Inside a small robot joint drive, one part must hold the motor's stator, the rear rotor bearing and the rear end of the gear ring on a common axis. Datum is its front face; distances run backwards.

The front housing and the barrel behind it meet at 1 mm. Each has a 41 mm recess, 1 mm deep, and they must be centred on each other. The gear ring enters from the front with a 17.94 mm sleeve, 4.5 mm long, and a narrower nose to 4.9 mm.

The stator has a 21 mm bore and a 6 mm stack starting at 4 mm. Its windings begin at 2.5 mm and clear a 23 mm diameter. Peak motor torque is 0.38 N m. The bearing is 6 x 13 x 5 mm, from 5 to 10 mm, and is fitted from the front. Behind it a rotor hub of up to 10 mm passes through, and the rotor disc turns at 12 mm. Series size: 400 a year.

Every surface is round about one axis, so this is a turned part, made in two chuckings from 6061-T6.

A flange of 40.96 mm, 2 mm thick, fills both recesses and so centres housing and barrel on each other. It ends 0.5 mm short of the windings.

Behind it a 23 mm shoulder sets the stator's position. The stator is bonded on a 20.94 mm seat. The peak torque puts 0.38 / 0.0105 = 36 N on about 396 mm² of adhesive, under 0.1 MPa, so no key is needed.

The bore steps down from the front: 18 mm for the gear ring's sleeve, 13 mm for the bearing, then an 11 mm opening in a 1 mm lip. The lip holds the bearing's outer ring and lets the rotor hub through. The gear ring's and bearing's seats are cut in the same chucking as the flange's front rim, which keeps gears and rotor in line. The part ends at 11 mm, 1 mm before the rotor disc.

The model, in FreeCAD:

```python
"""Small stator carrier. Its front face lies at z = -12 and its rear points to -z, so a distance of 5 mm behind the face is z = -17."""

import math
import FreeCAD as App
import Part
from FreeCAD import Vector

PILOT_PLAY = 0.04
BOND = 0.06
LEAD_IN = 0.3
ROTOR_BEARING = (6, 13, 5)

gear_z, flange_t, flange_d = -12, 2, 41
stage_d, stage_z = 18, -17
stator_id, coil = 21, 1.5

split_z, flange_z = gear_z - flange_t / 2, gear_z - flange_t
stack_z = flange_z - 0.5 - coil


def boss(d, z0, z1):
    return Part.makeCylinder(d / 2, abs(z1 - z0), Vector(0, 0, min(z0, z1)))


def taper(d0, z0, d1, z1):
    if z0 > z1:
        d0, z0, d1, z1 = d1, z1, d0, z0
    return Part.makeCone(d0 / 2, d1 / 2, z1 - z0, Vector(0, 0, z0))


def seat(d, mouth, floor):
    """A bore with a lead-in at its mouth."""
    edge = mouth + math.copysign(LEAD_IN, floor - mouth)
    return boss(d, edge, floor).fuse(taper(d + 2 * LEAD_IN, mouth, d, edge))


def spigot(d, root, end):
    """A boss with a lead-in at its end."""
    edge = end - math.copysign(LEAD_IN, end - root)
    return boss(d, root, edge).fuse(taper(d, edge, d - 2 * LEAD_IN, end))


end = stage_z - ROTOR_BEARING[2] - 1

body = spigot(flange_d - PILOT_PLAY, split_z, gear_z)
body = body.fuse(spigot(flange_d - PILOT_PLAY, split_z, flange_z))
body = body.fuse(boss(stator_id + 2, flange_z, stack_z))
body = body.fuse(spigot(stator_id - BOND, stack_z, end)).removeSplitter()

body = body.cut(seat(stage_d, gear_z, stage_z))
body = body.cut(seat(ROTOR_BEARING[1], stage_z, end + 1))
body = body.cut(boss(ROTOR_BEARING[1] - 2, end, end + 1))

result = body.removeSplitter()
Part.show(result)
```
